- Magnet body of a servo motor's holding brake: its coil pulls back an armature that six springs push forward.
- Lengths run forward from the rear plate's seat.
- Rear plate: M3 screws every 90° from 0°, 24.4 out, 7.2 deep.
- Housing: 57 bore, which centres the part. Shaft: 11.9, turning through the middle.
- Armature: 56 across. With the brake on, its rear face is at 23.9; it must stop after 0.2 of travel.
- Coil on its bobbin: 43.5 outside, 23.6 bore, 19.4 long, potted in place. Two 0.9 leads come out forward at a 25 radius, at 150°.
- Springs: 4 across, evenly spaced from 0° on a 25.2 radius; 21.8 N each at 11.2 long.
- Three 4 mm spacers stand on the front at a 24.4 radius, at 90°, 210° and 330°. Their M2 screws reach 3.2 in.
- Brake torque 1.8 N m; up to 105 °C.
- 20,000 a year.

The body must carry magnetic flux round the coil, so it is low-carbon steel, S235. It is forged with part of the coil well already formed, which saves cutting the whole well from solid. It is then turned, the well milled to depth, the pole faces ground and the cup zinc plated.

- **Well:** 44 outside, 23.4 inside and 19.7 deep. The coil sits 0.3 below the pole faces, so the armature lands on steel.
- **Floor:** 4.0 thick. Flux crosses π x 23.4 x 4 = 294 mm² there, matching the inner pole's 297, so the floor is no bottleneck.
- **Outside:** 56.9, or 0.05 a side in the housing. The 13 bore clears the shaft by 0.55.
- **Length:** 23.7, which leaves the 0.2 stroke.
- **Spring pockets:** 4.3 across and 11 deep, in the rim, with about 1 of wall on either side. With the stroke they give the springs their 11.2.
- **Lead slot:** 5 wide and 9 deep, cut through the rim at 150°.
- **Threads:** M2 in front, 4 deep; M3 behind, 8 deep.

CAD program (CadQuery, mm):

```python
"""Field cup.

z = 0 is at the pole faces, and z runs rearward to the rear plate's seat at 23.7.
Angles run anticlockwise as seen from the rear.
"""

import cadquery as cq

CHAMFER = 0.3
BORE = 57
PITCH = {2: 0.4, 3: 0.5}  # ISO metric coarse
CUP_THREAD = 8
SPACER_THREAD = 4
BRAKE_CIRCLE_R = 24.4
CUP_D = BORE - 0.1
CUP_L = 23.7
CUP_BORE = 13
POLE_D, WELL_D, WELL_DEPTH = 23.4, 44, 19.7
BRAKE_COIL_D = WELL_D - 0.5
SPACER_ANGLE, LEAD_ANGLE, LEAD_SLOT_W, LEAD_SLOT_DEPTH = 90, 150, 5, 9
SPRING_R = 25.2
SPRING_HOLE = 4.3
SPRING_DEPTH = 11


def tube(outside, inside, length):
    return cq.Workplane("XY").circle(outside / 2).circle(inside / 2).extrude(length)


def tapped(points, d, depth, spare=2):
    """The room of blind threads, with their tap drill some spare pitches deeper, along the normal at the points."""
    core = (d - PITCH[d]) / 2
    thread = points.circle(d / 2).extrude(depth)
    drill = points.circle(core).extrude(depth + spare * PITCH[d])
    return thread.union(drill)


def lead_slot():
    return (
        cq.Workplane("XY")
        .transformed(rotate=(0, 0, LEAD_ANGLE))
        .center(BRAKE_CIRCLE_R + 1, 0)
        .rect(2 * (BRAKE_CIRCLE_R + 1) - BRAKE_COIL_D + 0.4, LEAD_SLOT_W)
        .extrude(LEAD_SLOT_DEPTH)
    )


cup = (
    tube(CUP_D, CUP_BORE, CUP_L)
    .faces(">Z")
    .edges(cq.selectors.RadiusNthSelector(-1))
    .chamfer(CHAMFER)
)
cup = cup.cut(tube(WELL_D, POLE_D, WELL_DEPTH)).cut(lead_slot())

spring_holes = (
    cq.Workplane("XY")
    .polarArray(SPRING_R, 0, 360, 6)
    .circle(SPRING_HOLE / 2)
    .extrude(SPRING_DEPTH)
)
cup = cup.cut(spring_holes)

spacer_points = cq.Workplane("XY").polarArray(BRAKE_CIRCLE_R, SPACER_ANGLE, 360, 3)
cup = cup.cut(tapped(spacer_points, 2, SPACER_THREAD))

cup_top = cq.Plane(origin=(0, 0, CUP_L), xDir=(1, 0, 0), normal=(0, 0, -1))
cup_points = cq.Workplane(cup_top).polarArray(BRAKE_CIRCLE_R, 0, 360, 4)
cup = cup.cut(tapped(cup_points, 3, CUP_THREAD))

result = cup
```
